- Holds the antenna mast of a deep-sea float upright on its top plate and keeps water out of the hull there.
- Datum: the plate's top face, z up, on the port's axis.
- Port: 1/2-20 UNF through 26 mm of metal, with a 17.5 x 1.5 mm O-ring seat and a 12.8 mm plain bore for the first 3.5 mm.
- Mast: 13 mm tube. Its lowest 12 mm are 12.9 mm across and carry an O-ring; below is a 9 mm long M10x1 stud. Its shoulder stands at z = 14.
- A 3 mm coax runs down through both, with 1 mm of sealing resin all round.
- Neighbouring fittings leave a radius of 12.5 mm free.
- Sea at 200 bar, which pushes the mast down with 2.65 kN. The antenna head is 82 mm wide and 254 mm up.
- Six a year.

Everything on this part lies on one axis, so it is turned from 6061-T6 bar, socket first, with only two spanner flats milled.

Below the flange a 22 mm shank fills most of the port. Its first 3 mm are left plain at 12.7 mm, and the 1/2-20 UNF thread follows. In the 12.8 mm bore this closes the gap behind the O-ring. The flange is 22 mm across, which covers the 17.5 mm seat and stays inside the free radius. Its flats are 19 mm apart.

Above, a 17 mm socket rises to z = 26 and holds the mast over 12 mm. Its 13 mm bore is the mast's seal face, with a lead-in so that the O-ring isn't cut. The mast's 2.65 kN lands on the step at z = 14. The M10x1 thread under the step only holds the mast down.

A 5 mm bore leaves 1 mm for resin round the coax.

The model, in CadQuery:

```python
"""Antenna base."""

import cadquery as cq

EDGE = 0.5  # edge break and lead-in
PORT_D = 12.7
PORT_PITCH = 1.27
PORT_LENGTH = 22
PORT_COLLAR = 3
GLAND_D = 10
GLAND_PITCH = 1
GLAND_LENGTH = 9
FLANGE_D, FLANGE_H, FLANGE_FLATS = 22, 6, 19
STEM_D, SOCKET_D, SOCKET_H = 13, 17, 26
SOCKET_FLOOR = 14
COAX_BORE = 5

socket = STEM_D / 2
base = (
    cq.Workplane("XZ")
    .polyline([
        (COAX_BORE / 2, -PORT_LENGTH),
        (PORT_D / 2 - 1, -PORT_LENGTH),
        (PORT_D / 2, -PORT_LENGTH + 1),
        (PORT_D / 2, 0),
        (FLANGE_D / 2, 0),
        (FLANGE_D / 2, FLANGE_H - EDGE),
        (FLANGE_D / 2 - EDGE, FLANGE_H),
        (SOCKET_D / 2, FLANGE_H),
        (SOCKET_D / 2, SOCKET_H - 1),
        (SOCKET_D / 2 - 1, SOCKET_H),
        (socket + 0.4, SOCKET_H),
        (socket, SOCKET_H - 1.5),
        (socket, SOCKET_FLOOR),
        (COAX_BORE / 2, SOCKET_FLOOR),
    ])
    .close()
    .revolve(360, (0, 0), (0, 1))
)

# A blind thread, with its core drilled three pitches deeper.
gland_depth = GLAND_LENGTH + 1.5
floor = cq.Workplane("XY", origin=(0, 0, SOCKET_FLOOR))
base = base.cut(floor.circle(GLAND_D / 2).extrude(-gland_depth))
base = base.cut(
    cq.Workplane("XY", origin=(0, 0, SOCKET_FLOOR))
    .circle((GLAND_D - GLAND_PITCH) / 2)
    .extrude(-(gland_depth + 3 * GLAND_PITCH))
)

outer_relief = (
    cq.Workplane("XY", origin=(0, 0, -PORT_COLLAR - 2 * PORT_PITCH))
    .circle((PORT_D + 0.2) / 2)
    .circle((PORT_D - 1.4 * PORT_PITCH) / 2)
    .extrude(2 * PORT_PITCH)
)
spanner_flats = (
    cq.Workplane("XY")
    .pushPoints([(0, FLANGE_FLATS), (0, -FLANGE_FLATS)])
    .rect(2 * FLANGE_FLATS, FLANGE_FLATS)
    .extrude(FLANGE_H)
)

result = base.cut(outer_relief).cut(spanner_flats)
```
